This gear turns the axle of a mower's drive wheel. Distances in mm run along the axle from the inner face of its outer bearing toward the motor.

- The axle is 15 mm thick. A 5 mm cross pin, 36 long, is fixed in it at 14.5 and goes in before the gear, which slides on from the bearing's end before the bearing is fitted.
- The driving pinion has 13 teeth, module 1.5, shift +0.3, 20 degrees, and is 55.6 away. Its teeth lie from 5.8 to 17.8. The reduction is 61 to 13.
- Another gear turns at 17.8 and beyond, reaching to 23.5 from the axle's axis.
- The bearing's inner ring is 20.4 across; its seal must not be touched.
- Torque is up to 22 N m, in both directions. The gear must not creep off the pin.

Greased housing; 20,000 a year.

A pin in a V or a shallow groove would push the gear along the axle under torque. I give it a slot with parallel walls, 5.3 mm wide and 5 mm deep, so the whole 5 mm pin lies inside and nothing pushes the gear off. Over the pin's length, 22 N m presses on the walls with about 17 MPa.

A 20 mm hub runs from the other face to 0.3 mm short of the bearing. It can touch only the inner ring, and the gear cannot leave the pin.

The 61 teeth are 11 mm wide, from 6 to 17, which keeps 0.8 mm to the gear next door. Inside the rim the web is 7 mm thick, just enough for the slot with 2 mm behind it.

Teeth, slot and hub all lie along the axis, so the part is pressed from steel powder, sintered and hardened, with a punch of its own for the slot.

The model, in CadQuery:

```python
"""Final gear. The axle's cross pin lies wholly in a slot with parallel walls, so the torque doesn't push the gear off it.

z = 0 is the gear's face toward the motor, at 17 in the brief, and z runs toward the bearing.
FINAL_GEAR_Z and BEARING_Z run the same way, but count from the motor's face.
"""

import math
import cadquery as cq

STAGES = [(1.5, 13, 61), (1.25, 12, 50), (0.8, 15, 70)]
SHIFT = 0.3
FINAL_GEAR_Z = 25
BEARING_Z = (5, 42)
AXLE_D = 15


def teeth(module, count, shift):
    """The outline of an involute spur gear, 20 degrees, with a tooth on +x."""
    pitch, angle = module * count / 2, math.radians(20)
    base, tip, root = pitch * math.cos(angle), pitch + module * (1 + shift), pitch - module * (1.25 - shift)
    involute = lambda a: math.tan(a) - a
    half = lambda r: (math.pi / 2 + 2 * shift * math.tan(angle) - 0.08) / count + involute(angle) - involute(math.acos(min(base / r, 1)))
    spot = lambda r, a: (r * math.cos(a), r * math.sin(a))
    step, knee = 2 * math.pi / count, max(base, root + 0.25 * module)
    middle, foot = (knee + tip) / 2, half(knee) + 0.1 * module / root
    outline = cq.Workplane("XY").moveTo(*spot(root, -foot))
    for at in (k * step for k in range(count)):
        outline = (
            outline.lineTo(*spot(knee, at - half(knee)))
            .threePointArc(spot(middle, at - half(middle)), spot(tip, at - half(tip)))
            .lineTo(*spot(tip, at + half(tip)))
            .threePointArc(spot(middle, at + half(middle)), spot(knee, at + half(knee)))
            .lineTo(*spot(root, at + foot))
            .lineTo(*spot(root, at + step - foot))
        )
    return outline.close()


def wheel_teeth(stage):
    module, _, count = STAGES[stage]
    return teeth(module, count, -SHIFT)


FINAL_BORE = AXLE_D + 0.15
END_PLAY = 0.3
FINAL_GEAR_W, FINAL_WEB, FINAL_RIM, FINAL_HUB, CROSS_PIN = 11, 7, 74, 20, (5, 36)
PIN_SLOT = (CROSS_PIN[0] + 0.3, CROSS_PIN[1] + 1.4, CROSS_PIN[0])  # width, length, depth


def pin_slot():
    width, length, depth = PIN_SLOT
    return cq.Workplane("XY").box(width, length, depth, centered=(True, True, False)).edges("|Z").fillet(1)


rim = cq.Workplane("XY", origin=(0, 0, FINAL_WEB)).circle(FINAL_RIM / 2).extrude(20 - FINAL_WEB)
hub = cq.Workplane("XY").circle(FINAL_HUB / 2).extrude(BEARING_Z[1] - FINAL_GEAR_Z - END_PLAY)
bore = cq.Workplane("XY", origin=(0, 0, -1)).circle(FINAL_BORE / 2).extrude(31)

result = wheel_teeth(0).extrude(FINAL_GEAR_W).cut(rim).union(hub).cut(bore).cut(pin_slot())
```
